Two long steel screws hold the decks of a 690 V switch together, each in an open channel along the side. This part fills a channel, insulates the screw, keeps the decks in line and shows the printed terminal numbers. Datum: the screw's axis and the first deck's front face.

- Channel: 6.1 mm wide; floor 3.05 mm inward of the axis, deck's side 2.8 mm outward.
- Screw: 2.2 mm, fitted after this part, which goes in from the side.
- The rear cover has a three-sided shroud round the screw from 16 mm on: inside 4.4 mm wide, outside 5.8 mm, open outward, its side walls ending 1.9 mm outward. From 20.5 mm a lug fills the channel to 2.1 mm outward; its end should be hidden.
- A yoke's foot begins at 21.5 mm.
- Creepage from live parts to the screw matters; arcs are possible inside.

Make 200,000 a year.

The strip is a sleeve as much as a label. It is moulded in flame-retardant polyamide 6, to be ordered in a CTI 600 grade for the creepage. It is 21.2 mm long and 5.8 mm wide, which leaves 0.15 mm a side in the channel and lines the decks up.

The screw's hole is cored from both ends and tapers from 2.7 to about 2.5 mm in the middle, so the two core pins stay short and the screw still passes freely.

Over the last 5.5 mm the strip thins to a neck that slides inside the shroud with 0.15 mm of play. Shroud and neck overlap, so there is no straight path to the screw. At the very end only a 0.6 mm outer skin goes on, which hides the cover's lug.

The back stands 0.65 mm off the channel's floor. The gate is there, out of sight, and its stub can't push the strip outward.

The part in FreeCAD (millimetres):

```python
"""Number strip. Drawn about its tie screw's axis, with z = 0 halfway along the strip,
10.6 mm behind the first deck's front face; its outer face lies toward +x, the rear cover toward +z."""

import math

import FreeCAD as App
import Part
from FreeCAD import Vector

DRAFT = 0.6
PLAY = 0.15  # a side, between mouldings that run in each other
SCREW_X = 15.3
SCREW_HOLE = 2.5
DECKS = 2
DECK_PITCH = 9.5
RIM = 1.5
TONGUE_T = 0.7
STRIP_W, STRIP_L = 5.8, 21.2
STRIP_RELIEF = 0.5  # off a strip's back, so that the gate's vestige clears the decks
CHANNEL_W = STRIP_W + 2 * PLAY
COVER_AT = DECKS * DECK_PITCH
COVER_LUG_X = 17.4
STRIP_PLAY = 0.3
SHROUD_L, SHROUD_END = 3, 1.9  # the cover's walls round the tie screws: into the last deck, and outward past the screw


def spread(length):
    """How far a drafted face moves over a length along z."""
    return length * math.tan(math.radians(DRAFT))


def polygon(points):
    """A closed wire through the points."""
    return Part.makePolygon([Vector(*p) for p in points + points[:1]])


def rectangle(x0, x1, y, z):
    """A rectangular wire at height z, from -y to y."""
    return polygon([(x0, -y, z), (x1, -y, z), (x1, y, z), (x0, y, z)])


def shroud(outside, z, length, play=0.0):
    """A wall on three sides of a tie screw, or with play its room in the strip."""
    end, inside = SHROUD_END + play, STRIP_W / 2 - TONGUE_T - play
    wall = Part.Face(polygon([
        (-outside, -outside, z),
        (end, -outside, z),
        (end + spread(length), -outside, z + length),
        (-outside, -outside, z + length),
    ])).extrude(Vector(0, 2 * outside, 0))
    core_end = 2 * end  # runs out through the open side
    inset = spread(length)
    core = Part.makeLoft([
        rectangle(-inside, core_end, inside, z),
        rectangle(-inside + inset, core_end - inset, inside - inset, z + length),
    ], True, True)
    return wall.cut(core)


neck = STRIP_L - COVER_AT + SHROUD_L + STRIP_PLAY

# it sleeves the tie screw
bore_r = SCREW_HOLE / 2 + 0.1
bore = Part.makeCone(bore_r - spread(STRIP_L / 2), bore_r, STRIP_L / 2)

# half the strip: two drafted blocks that cross, with a quarter cone in each corner
half_l = STRIP_L / 2
inset = spread(half_l)
corner_r = 0.4
back, front, side = STRIP_RELIEF - STRIP_W / 2, STRIP_W / 2, STRIP_W / 2
x0, x1, y1 = back + corner_r, front - corner_r, side - corner_r

block_y = Part.Face(polygon([
    (x0, -side, 0),
    (x0, side, 0),
    (x0, side - inset, half_l),
    (x0, -side + inset, half_l),
])).extrude(Vector(x1 - x0, 0, 0))
block_x = Part.Face(polygon([
    (back, -y1, 0),
    (front, -y1, 0),
    (front - inset, -y1, half_l),
    (back + inset, -y1, half_l),
])).extrude(Vector(0, 2 * y1, 0))

corners = []
for x, y, angle in [(x1, y1, 0), (x0, y1, 90), (x0, -y1, 180), (x1, -y1, 270)]:
    corner = Part.makeCone(corner_r, corner_r - inset, half_l, Vector(0, 0, 0), Vector(0, 0, 1), 90)
    corner.Placement = App.Placement(Vector(x, y, 0), App.Rotation(Vector(0, 0, 1), angle))
    corners.append(corner)

half = block_y.multiFuse([block_x] + corners).removeSplitter().cut(bore)
strip = half.fuse(half.mirror(Vector(0, 0, 0), Vector(0, 0, 1))).removeSplitter()

# clears the cover's lug
lug_room = Part.makeBox(
    STRIP_W,
    STRIP_W,
    RIM,
    Vector(
        COVER_LUG_X + 0.1 - SCREW_X - STRIP_W,
        -STRIP_W / 2,
        COVER_AT + RIM - STRIP_PLAY - STRIP_L / 2,
    ),
)
strip = strip.cut(lug_room)

# its neck goes on inside the cover's shroud
strip = strip.cut(shroud(CHANNEL_W / 2, STRIP_L / 2 - neck, neck, PLAY))

result = strip.removeSplitter()
Part.show(result)
```
